Four propellers a year, for thrusters that run as often backward as forward.

All distances are along the shaft from the face of its drive collar, which is 18 mm across. The shaft is 6 mm in diameter. A cross pin, 2 mm thick and 12 mm long, has its centre at 1.5 mm. An M6 thread starts at 22 mm and ends at 32 mm; a dome nut on it clamps the propeller. The nut can take 9 mm of thread.

The duct round it has a straight bore of 118 mm, from 12 mm behind the collar's face to 29 mm ahead of it.

The shaft turns at 1,800 rpm with 0.7 N m, and 0.9 N m at peak. I need at least 40 N from each in fresh water. Peak thrust may reach 65 N. The cross pin must not be able to slide out.

Diameter is 116 mm, which leaves 1 mm to the duct. With a 90 mm pitch and handbook coefficients (0.30 and 0.036), 30 rev/s gives 49 N for 0.68 N m. Both are to be tested.

The blade sections are lenses, alike on both faces and edges, because it runs both ways. Each of the three blades spans 60 degrees of its 120, so none hides another and a mill reaches everything from two sides. That suits four pieces; brass C360 cuts cleanly, resists water and takes a polish.

At the root a blade is about 4.3 mm thick and 16 mm wide. A third of 65 N, 31 mm out from the hub, bends it with 0.67 N m: under 30 MPa. The edges keep a 0.5 mm land.

The hub is 18 mm across and 24 mm long, so the nut seats 2 mm past the thread's start. The pin lies in a slot closed at both ends, 14.4 x 2.1 mm and 3 mm deep.

The model, in build123d:

```python
"""Propeller."""

import math
from build123d import *

DRIVE_PIN_D = 2
DRIVE_PIN_L = 12
HUB_R = 9
HUB_L = 24
PROP_R, PROP_PITCH, BLADES, BLADE_SPREAD = 58, 90, 3, 30  # the edges run out 30 degrees each way into a round tip
TIP_CENTRE = PROP_R / (1 + math.sin(math.radians(BLADE_SPREAD)))
BLADE_ROWS = ((7, 4.4, 0.75), (14, 4, 0.87), (21, 3.6, 0.96), (29, 3.2), (38, 2.8), (46, 2.3), (52, 1.8), (56, 1.3), (57.7, 0.8))  # distance from the axis, thickness, share of the pitch
BLADE_EDGE = 0.5  # the land at both edges, which polishing rounds
UP = (Align.CENTER, Align.CENTER, Align.MIN)
HUB_BORE = 6.1


def blade_section(x, thickness, share=1):
    """A lens whose chord lies at the propeller's pitch. It is alike on both faces and at both edges, since a thruster runs both ways."""
    spread = math.radians(BLADE_SPREAD)
    half = x * math.tan(spread) if x < TIP_CENTRE * math.cos(spread) ** 2 else math.sqrt((PROP_R - TIP_CENTRE) ** 2 - (x - TIP_CENTRE) ** 2)
    edge = Vector(half, share * PROP_PITCH * math.atan2(half, x) / math.tau)
    land, crown = Vector(0, BLADE_EDGE / 2), Vector(-edge.Y, edge.X).normalized() * thickness / 2
    with BuildSketch(Plane((x, 0, HUB_L / 2), x_dir=(0, 1, 0), z_dir=(1, 0, 0))) as lens:
        with BuildLine():
            ThreePointArc(land - edge, crown, land + edge)
            Line(land + edge, edge - land)
            ThreePointArc(edge - land, -crown, -edge - land)
            Line(-edge - land, land - edge)
        make_face()
    return lens.sketch


def blade():
    sections = [blade_section(*row) for row in BLADE_ROWS]
    with BuildPart() as one:
        loft(sections)
    return one.part


PIN_SLOT = (DRIVE_PIN_L + DRIVE_PIN_D + 0.4, DRIVE_PIN_D + 0.1, 3)  # closed at both ends, so that the pin can't work out

petal = blade()
with BuildPart() as propeller:
    Cylinder(HUB_R, HUB_L, align=UP, rotation=(0, 0, 60))
    with PolarLocations(0, BLADES):
        add(petal)
    with BuildSketch():
        SlotOverall(*PIN_SLOT[:2])
    extrude(amount=PIN_SLOT[2], mode=Mode.SUBTRACT)
    Cylinder(HUB_BORE / 2, HUB_L, align=UP, mode=Mode.SUBTRACT)

result = propeller.part
```
